A 200 V motor gets its current through this socket, on a flat seat of its housing. Datum is the middle of that seat: x across, y toward the flange, z outward.

- Seat: recess 29.8 × 19.7, corners R3.15; four M1.6 screws on 24.6 × 14.8. Window 16 × 8.4 centred at y = −2.9, to be sealed with a 1.5 mm rubber cord. A 2 mm dowel stands 1.5 out at y = 5.
- Contacts: four upright blades 0.5 × 2.2 at y = −3, 3.4 apart, tips at z = 6, earth at 6.6. Their tails go inward and are soldered into half holes in the edge of the winding's connection ring, which is 1 mm thick: edge at z = −2.5, y from −5.7 to −4.7. Earth is the blade at x = −5.1; its side arm touches the bare seat.
- Plug: slips over a shroud 16.9 × 12.8, to z = 8.1, seals round the shroud's foot, and is held by two M1.6 screws at x = ±12.3, y = 0. Its nose has a tongue round the blades, two posts at (±3.35, 2.8) and three ribs at y = 2.8, 6.7 apart.

IP65 when plugged. Potting resin is poured behind it. 60,000 a year.

The body insulates 200 V and shuts the window while resin is poured, so it must be tight round its blades. I mould it over them, in flame-retardant PBT with 30% glass. Two threaded inserts for the plug's screws are moulded in too.

The floor is 2.4 mm thick and grips the blades. The live tips end 0.9 mm below the shroud's inner deck and 2.1 mm below its rim, so a finger doesn't reach them easily. Between two blades there is 2.9 mm.

The bays follow the plug's nose: one wide bay for the blades, two for the posts, which hold no contacts, and three slots for the ribs. Chamfers lead the plug in.

Underneath, a groove 1.15 mm deep squeezes the 1.5 mm cord by 23%. A 2.2 mm blind hole takes the dowel. The four corners are sunk 1.2 mm, so the M1.6 heads, 1.3 mm high, stand only 0.1 mm proud.

CAD program (CadQuery, mm):

```python
"""Power socket."""

import math
import cadquery as cq

DRAFT = 0.5  # of the guide slots
DOWEL_D, DOWEL_PLAY = 2, 0.1  # ISO 2338 m6: driven into a reamed hole of the housing, loose in what it clocks
STATOR_DOWEL_Z = 31.6
STATOR_DOWEL_L = 4
DOWEL_TIP_R = 26.8
SOFT_EDGE = 0.2
INSERT_D, INSERT_L = 2.6, 3
INSERT_WAIST, INSERT_FOOT = (2.2, 1), (2.8, 0.8)  # across and long; the foot is a hexagon
POWER_Z, POWER_Y = 26.6, -29.3
POWER_BASE, POWER_R = (29.5, 19.4, 3.7), 3
POWER_SCREWS, SCREW_RECESS, RECESS_R = (24.6, 14.8), 1.2, 2.4
POWER_SHROUD, POWER_SHROUD_R, POWER_MOUTH = (16.9, 12.8, 4.4), 2.2, (14.8, 10.9, 1.2)
BLADE_BAY, BLADE_BAY_Y = (13.5, 3.8), -2.75
BRAKE_BAY, BRAKE_BAY_AT, GUIDE_SLOT, GUIDE_PITCH = (4, 4.2), (3.35, 2.8), (1, 3.8, 3), 6.7
BAY_STEP, BAY_STEP_Y, BAY_LEAD, PLUG_SEAT = (11.4, 1.2, 0.4), 0.6, 0.25, (0.5, 0.15)  # the plug's seal lies in a shallow seat round the shroud
SOCKET_FLOOR, SOCKET_DRAFT = 2.4, 1
BLADE_T, BLADE_W, BLADE_TIP, BLADE_PITCH, BLADE_Y = 0.5, 2.2, 6, 3.4, -3
BLADE_TAIL, TAIL_W, TAIL_SET = 2.85, 2, 1.6  # set back to the connection ring's level
ANCHOR, EARTH_LEAD, EARTH_ARM = (0.7, 1.7, 0.5), 0.6, 5.5  # the anchor's from, to and reach
POWER_GASKET = (18.2, 15.7, 2)
GASKET_GROOVE = (1.9, 1.15)
CLEAR = {1.6: 1.8, 2: 2.4, 2.5: 2.9, 3: 3.4}  # clearance holes


def corners(w, h):
    return [(i * w / 2, j * h / 2) for i in (-1, 1) for j in (-1, 1)]


BLADES = [(k - 1.5) * BLADE_PITCH for k in range(4)]  # earth, U, V, W
STATOR_DOWEL = (0, STATOR_DOWEL_Z - POWER_Z)  # on the power socket's seat
POWER_INSERTS = [(side * POWER_SCREWS[0] / 2, 0) for side in (-1, 1)]


def rounded_block(w, h, r, z, amount, taper=0, at=((0, 0),)):
    """Rounded rectangles at the given points, extruded from height z."""
    outline = cq.Sketch().push(list(at)).rect(w, h).reset().vertices().fillet(r)
    return cq.Workplane("XY", origin=(0, 0, z)).placeSketch(outline).extrude(amount, taper=taper)


def corner_pockets(screws, r, z):
    """Room for a screw's head, open to both sides of the corner."""
    at = [(x + math.copysign(r, x), y + math.copysign(r, y)) for x, y in screws]
    return rounded_block(4 * r, 4 * r, r, z, SCREW_RECESS, -SOCKET_DRAFT, at)


def band(path, width, depth):
    """A closed band of that width along a rounded rectangle."""
    w, h, r = path
    outer = rounded_block(w + width, h + width, r + width / 2, 0, depth)
    return outer.cut(rounded_block(w - width, h - width, r - width / 2, 0, depth))


def contact_outline(width, tip, tail):
    """Half of a flat contact: pointed tip, anchor in the plastic, solder tail."""
    w, (z0, z1, reach) = width / 2, ANCHOR
    reach = min(reach, w)
    return [(w, -tail), (w, z0), (w + reach, z0), (w + reach, z1), (w, z1), (w, tip - 0.4), (w - min(0.4, w / 3), tip)]


def both_sides(half):
    return half + [(-x, y) for x, y in reversed(half)]


def blade_outline(tip):
    """A blade whose tail is set back toward the connection ring."""
    blade, (z0, z1, _) = both_sides(contact_outline(BLADE_W, tip, BLADE_TAIL)), ANCHOR
    front, rear = TAIL_W / 2 - TAIL_SET, -TAIL_W / 2 - TAIL_SET
    return [(front, -BLADE_TAIL), (front, z0), *blade[2:-4], (rear, z1), (rear, -BLADE_TAIL)]


def earth_outline():
    """It mates first; its arm ends in a point that the socket's screws press on the bare housing."""
    blade, (z0, z1, _) = blade_outline(BLADE_TIP + EARTH_LEAD), ANCHOR
    arm = [(EARTH_ARM - 1.2, z0), (EARTH_ARM - 0.5, -0.04), (EARTH_ARM + 0.5, -0.04), (EARTH_ARM + 0.8, z0), (EARTH_ARM + 0.8, z1)]
    return blade[:2] + arm + blade[4:]


def upright(points, x, y, t):
    """A flat contact as it stands in its socket."""
    return cq.Workplane("YZ", origin=(x - t / 2, y, 0)).polyline(points).close().extrude(t)


def power_socket_body():
    w, h, t = POWER_BASE
    top = t + POWER_SHROUD[2]
    deck = top - POWER_MOUTH[2]
    shroud_w, shroud_h = POWER_SHROUD[:2]
    seat, seat_depth = PLUG_SEAT
    socket = (
        rounded_block(w, h, POWER_R, 0, t, SOCKET_DRAFT)
        .faces(">Z").edges().fillet(SOFT_EDGE)
        .cut(corner_pockets(corners(*POWER_SCREWS), RECESS_R, t - SCREW_RECESS))
        .cut(rounded_block(shroud_w + 2 * seat, shroud_h + 2 * seat, POWER_SHROUD_R + seat, t, -seat_depth))
        .union(rounded_block(shroud_w, shroud_h, POWER_SHROUD_R, t - seat_depth, POWER_SHROUD[2] + seat_depth, SOCKET_DRAFT))
        .cut(rounded_block(*POWER_MOUTH[:2], 1.2, top, deck - top, SOCKET_DRAFT))
        .faces(">Z").edges().fillet(0.25)
    )
    brake_bays = [BRAKE_BAY_AT, (-BRAKE_BAY_AT[0], BRAKE_BAY_AT[1])]  # empty without a brake
    bay_rims = cq.selectors.BoxSelector((-7, -5.2, deck - 0.05), (7, 5.2, deck + 0.05), boundingbox=True)
    socket = (
        socket
        .cut(rounded_block(*BLADE_BAY, 0.7, deck, SOCKET_FLOOR - deck, SOCKET_DRAFT, [(0, BLADE_BAY_Y)]))
        .cut(rounded_block(*BRAKE_BAY, 0.3, deck, SOCKET_FLOOR - deck, SOCKET_DRAFT, brake_bays))
        .edges(bay_rims).chamfer(BAY_LEAD)
    )
    step = cq.Workplane("XY", origin=(0, BAY_STEP_Y, deck - BAY_STEP[2])).box(*BAY_STEP, centered=(True, True, False))
    guides = [(k * GUIDE_PITCH, BRAKE_BAY_AT[1]) for k in (-1, 0, 1)]
    screw_holes = cq.Workplane("XY").pushPoints(corners(*POWER_SCREWS)).circle(CLEAR[1.6] / 2).extrude(t)
    insert_holes = cq.Workplane("XY").pushPoints(POWER_INSERTS).circle(1.6 / 2).extrude(t)
    # the stator's dowel stands out of the seat, and keys the socket too
    dowel_hole = (
        cq.Workplane("XY")
        .center(*STATOR_DOWEL)
        .circle(DOWEL_D / 2 + DOWEL_PLAY)
        .extrude(DOWEL_TIP_R + STATOR_DOWEL_L + POWER_Y + 0.2)
    )
    return (
        socket
        .cut(step)
        .cut(rounded_block(*GUIDE_SLOT[:2], 0.4, deck, -GUIDE_SLOT[2], DRAFT, guides))
        .cut(band(POWER_GASKET, *GASKET_GROOVE))
        .cut(screw_holes)
        .cut(insert_holes)
        .cut(dowel_hole)
    )


def power_contacts():
    return [upright(blade_outline(BLADE_TIP) if k else earth_outline(), x, BLADE_Y, BLADE_T) for k, x in enumerate(BLADES)]


def power_inserts():
    return [make_insert().translate((x, y, POWER_BASE[2])) for x, y in POWER_INSERTS]


def make_insert():
    """Moulded in: the plastic fills its waist against pulling, and grips its hexagon foot against turning."""
    foot = (
        cq.Workplane("XY", origin=(0, 0, -INSERT_L))
        .polygon(6, INSERT_FOOT[0], circumscribed=True)
        .extrude(INSERT_FOOT[1])
    )
    return (
        cq.Workplane("XY")
        .circle(INSERT_WAIST[0] / 2).extrude(-INSERT_L)
        .union(cq.Workplane("XY").circle(INSERT_D / 2).extrude(-(INSERT_L - INSERT_WAIST[1] - INSERT_FOOT[1])))
        .union(foot)
    )


socket = power_socket_body()
for part in power_contacts() + power_inserts():
    socket = socket.cut(part)

result = socket
```
